- Metering tube of a float-type flowmeter. A 7 mm steel ball rises in it, and the welder reads the flow at the ball's centre.
- Range: 5 to 30 L/min argon and 5 to 25 CO2, at 3 bar. The ring round the ball needs 0.42 mm² per L/min for argon, 0.44 for CO2.
- Datum: the face of the block that the tube stands on, z = 0, up positive. Below it is a socket 10.4 mm across to z = -4, then 8.2 mm to z = -6.5. The socket's mouth widens to 11 mm over its top 0.8 mm. An 8 x 1.5 O-ring in the socket must seal.
- Ribs in the outer cover centre the top within 14.2 mm from z = 86 to 88, above a flared lead-in 2 mm long, and stop it there.
- A light spring presses on the top rim and stops the ball's centre at z = 81.
- Gas at the same pressure surrounds the tube.
- 20,000 a year.

Clear polycarbonate, injection moulded on a polished taper pin, gives the bore and its draft together. With equal pressure inside and out, strength isn't the issue.

The bore starts at 7.1 mm, 0.12 mm wider than the ball where it rests, and opens by 0.5° a side. Argon at 37 L/min then reads at z = 73, below the ball's stop. Half that angle would need 137 mm of taper, more than the cover allows. The outside widens at the same rate, from 12.5 to 14 mm, so the wall stays near 2.7 mm.

The ball rests on a 90° seat above a 5 mm inlet. The 8 mm foot enters the O-ring, and a 10.2 mm step closes the ring's groove from above.

Marks are 0.3 mm deep, argon on one side of a centre line and CO2 on the other. They are spaced by ring area and begin at 4 L/min, since less slips past the resting ball.

Marks alone wouldn't tell the welder which one is 10 L/min or which side is argon. So the figures 5, 10, 15 and so on stand at the outer ends of the long marks, and "Ar" and "CO2" above their columns at z = 76, all 2 mm high and 0.3 mm deep. They are drawn in straight strokes and only 1 mm wide, so a pair ends 5.5 mm from the centre line. In a common typeface a pair would be 3.1 mm wide and end at 6.4 mm, the tube's very edge at the 10 mark.

The model, in FreeCAD:

```python
"""Flow tube."""

from math import pi, radians, sin, sqrt, tan
import FreeCAD as App
import Part
from FreeCAD import Vector


class Scale:
    def __init__(self, side, gap, last):
        self.side, self.gap, self.last = side, gap, last


EDGE = 0.3
BLOCK_TOP = 15
SQUEEZED = 1.2
TUBE_RING = 8
TUBE_Z = BLOCK_TOP - SQUEEZED
MOULD_DRAFT = 0.5
TUBE_D, TUBE_L, BALL_D, BALL_Z = 12.5, 87.5, 7, 19.5
TUBE_BORE, TUBE_INLET = 7.1, 5  # 0.12 of play round the resting ball; 8.1 wide at 32 L/min
TUBE_FOOT, TUBE_STEP, TUBE_PLAY = 6, 2, 0.2  # the foot reaches 3 past its O-ring's middle; the step shuts the ring in
FIRST_TICK = 4  # less flows past the resting ball
CO2, ARGON = Scale(-1, 0.44, 30), Scale(1, 0.42, 37)  # gap: mm2 round the ball for 1 L/min at 3 bar
TICK_W, TICK_DEPTH, TICK_SHORT, TICK_LONG = 0.5, 0.3, 2, 3
FIGURE_H, FIGURE_W, FIGURE_PITCH, FIGURE_LINE = 2, 1, 1.25, 0.3  # narrow, so that two fit beside a long mark
FIGURE_X, NAME_Z = 4.4, 76  # middle of the figures, from the centre line; height of the gas names
# A figure's seven bars, as steps from its middle: those at x = 0 lie flat, the others stand
BARS = {"a": (0, 2), "b": (1, 1), "c": (1, -1), "d": (0, -2), "e": (-1, -1), "f": (-1, 1), "g": (0, 0)}
FIGURES = {"0": "abcdef", "1": "bc", "2": "abdeg", "3": "abcdg", "5": "acdfg",
           "A": "abcefg", "r": "eg", "C": "adef", "O": "abcdef"}
TUBE_SOCKET_D = TUBE_RING + 2 * SQUEEZED


def rims(p, *circles):
    """The round edges of a body at the given (diameter, z)."""
    return [e for e in p.Edges if isinstance(e.Curve, Part.Circle) and any(
        abs(2 * e.Curve.Radius - d) < 0.01 and abs(e.Curve.Center.z - z) < 0.01 for d, z in circles)]


def taper(length, angle):
    """What a diameter changes by over a drafted length."""
    return 2 * length * tan(radians(angle))


def tube_bore():
    """The tube's bore as (radius, z): inlet, the ball's 90 degree seat, and the metering taper."""
    apex = BALL_Z - TUBE_Z - BALL_D / 2 / sin(radians(45))
    seat = apex + TUBE_BORE / 2
    return [(TUBE_INLET / 2 - 0.2, -TUBE_FOOT), (TUBE_INLET / 2, apex + TUBE_INLET / 2), (TUBE_BORE / 2, seat),
            ((TUBE_BORE + taper(TUBE_L - seat, MOULD_DRAFT)) / 2, TUBE_L)]


def reading(scale, flow):
    """Height in the tube at which the ring round the ball passes that flow."""
    return tube_bore()[2][1] + (sqrt(BALL_D ** 2 + 4 / pi * scale.gap * flow) - TUBE_BORE) / taper(1, MOULD_DRAFT)


def bar_at(x, z, width, height):
    """A bar with its middle at (x, z), x running to the right as read from +y."""
    return Part.makeBox(width, TUBE_D, height, Vector(-x - width / 2, 0, z - height / 2))


def lettered(text, x, z):
    """The bars of a text, its middle at (x, z)."""
    bars = []
    for k, figure in enumerate(text):
        middle = x + (k - (len(text) - 1) / 2) * FIGURE_PITCH
        for bar in FIGURES[figure]:
            i, j = BARS[bar]
            size = (FIGURE_LINE, (FIGURE_H + FIGURE_LINE) / 2) if i else (FIGURE_W, FIGURE_LINE)
            spot = (middle + i * (FIGURE_W - FIGURE_LINE) / 2, z + j * (FIGURE_H - FIGURE_LINE) / 4)
            bars.append(bar_at(*spot, *size))
    return bars


top, step, foot = TUBE_D + taper(TUBE_L, MOULD_DRAFT), TUBE_SOCKET_D - TUBE_PLAY, TUBE_RING - taper(TUBE_FOOT - TUBE_STEP, 1)
first, last = reading(ARGON, FIRST_TICK), reading(ARGON, ARGON.last)

marks = []
for name, scale in ("CO2", CO2), ("Ar", ARGON):
    for flow in range(FIRST_TICK, scale.last + 1):
        length = TICK_SHORT if flow % 5 else TICK_LONG
        marks.append(bar_at(scale.side * length / 2, reading(scale, flow), length, TICK_W))
        if flow % 5 == 0:
            marks += lettered(str(flow), scale.side * FIGURE_X, reading(scale, flow))
    marks += lettered(name, scale.side * TICK_LONG, NAME_Z)
line = bar_at(0, (first + last) / 2, TICK_W, last - first + TICK_W)

ticks = line.multiFuse(marks).removeSplitter()
ticks = ticks.cut(Part.makeCone(TUBE_D / 2 - TICK_DEPTH, top / 2 - TICK_DEPTH, TUBE_L))

profile = [(foot / 2, -TUBE_FOOT), (TUBE_RING / 2, -TUBE_STEP), ((step - taper(TUBE_STEP, 1)) / 2, -TUBE_STEP), (step / 2, 0),
           (TUBE_D / 2, 0), (top / 2, TUBE_L), *tube_bore()[::-1]]
outline = Part.makePolygon([Vector(x, 0, z) for x, z in profile + profile[:1]])
p = Part.Face(outline).revolve(Vector(0, 0, 0), Vector(0, 0, 1), 360)
p = p.makeChamfer(0.5, rims(p, (foot, -TUBE_FOOT)))
p = p.makeFillet(EDGE, rims(p, (TUBE_RING, -TUBE_STEP), (step, 0)))

result = p.cut(ticks)
Part.show(result)
```
